If control fails, this pin stops the robot's first axis. It hangs from an iron lug that travels round the base at 290 mm radius.

Measure from the lug's lower face. Above it is a Ø60 bore, 48 mm deep, in ductile iron that yields at 320 MPa; an M10 set screw enters from the side, 26 mm up. Below, the pin strikes a lever that lies 94 to 119 mm down. The lever first swings onto a pad; its flank then stands 21 mm from the pin's centre at 180°, and it mustn't stop the pin before that.

A full-speed blow brings 2.8 kJ, which the pin has to absorb without harming the lug. It is then changed from below, over a well whose floor is 172 mm down. Count on 300 a year plus spares.

There's no room for a buffer, so the pin itself must bend and not snap. Toughened 42CrMo4 does that, turned from bar in two chuckings.

The free part is Ø36, which clears the lever by 3 mm at 180°. It yields at about 36³/6 × 700 MPa = 5.4 kN m, so bending by 30° (0.52 rad) takes 2.8 kJ. It reaches 119 mm down, the lever's full depth, and still leaves 5 mm to drop its 48 mm spigot out over the well.

The spigot fills the Ø60 bore, to spread the load: the iron sees an estimated 225 MPa. The set screw's groove sits near mid-depth, where the pressure changes sides. A 5 mm fillet eases the root. Two spanner flats, 32 mm across, look toward the axis and away from it, where they cost about 2 % of the strength.

No groove runs round the free part. Even 23 mm down, the bending moment is still about four fifths of the root's, so the steel yields there too, and a crack could start in the square corners of a groove only 0.5 mm deep and snap the pin.

CAD program (CadQuery, mm):

```python
"""Stop pin. Its flats look toward the J1 axis and away from it, where they cost least strength."""

import math

import cadquery as cq

FIT, LARGE_FIT = 0.04, 0.1  # the play of a spigot, under and over 130 across
STOP_PIN_D = 36
STOP_PIN_LENGTH = 119
STOP_PIN_FLATS_TO = 23  # how far down the flats reach
STOP_PIN_FLATS = 32
STOP_SPIGOT_D, STOP_PIN_SPIGOT, STOP_PIN_FILLET = 60, 48, 5
STOP_PIN_GROOVE = (54, 11, 26)


def spigot(d):
    """The radius of a shaft that slides into a bore of that size."""
    return (d - (FIT if d < 130 else LARGE_FIT)) / 2


def stop_pin_profile():
    """The free part has no groove, in which a crack could start as it bends."""
    r, seat, top, (d, width, height) = STOP_PIN_D / 2, spigot(STOP_SPIGOT_D), STOP_PIN_SPIGOT, STOP_PIN_GROOVE
    mid = STOP_PIN_FILLET * (1 - math.sqrt(0.5))
    return (
        cq.Workplane("XZ")
        .moveTo(0, top)
        .lineTo(seat - 1, top)
        .lineTo(seat, top - 1)
        .lineTo(seat, height + width / 2)
        .lineTo(d / 2, height + width / 2)
        .lineTo(d / 2, height - width / 2)
        .lineTo(seat, height - width / 2)
        .lineTo(seat, 0.5)
        .lineTo(seat - 0.5, 0)
        .lineTo(r + STOP_PIN_FILLET, 0)
        .threePointArc((r + mid, -mid), (r, -STOP_PIN_FILLET))
        .lineTo(r, 2 - STOP_PIN_LENGTH)
        .lineTo(r - 2, -STOP_PIN_LENGTH)
        .lineTo(0, -STOP_PIN_LENGTH)
        .close()
    )


pin = stop_pin_profile().revolve(360, (0, 0), (0, 1))

flat_x = (STOP_PIN_FLATS / 2 + 30) / 2
flats = (
    cq.Workplane("XY", origin=(0, 0, -STOP_PIN_FLATS_TO))
    .pushPoints([(flat_x, 0), (-flat_x, 0)])
    .rect(30 - STOP_PIN_FLATS / 2, 40)
    .extrude(STOP_PIN_FLATS_TO - STOP_PIN_FILLET - 1)
)

result = pin.cut(flats)
```
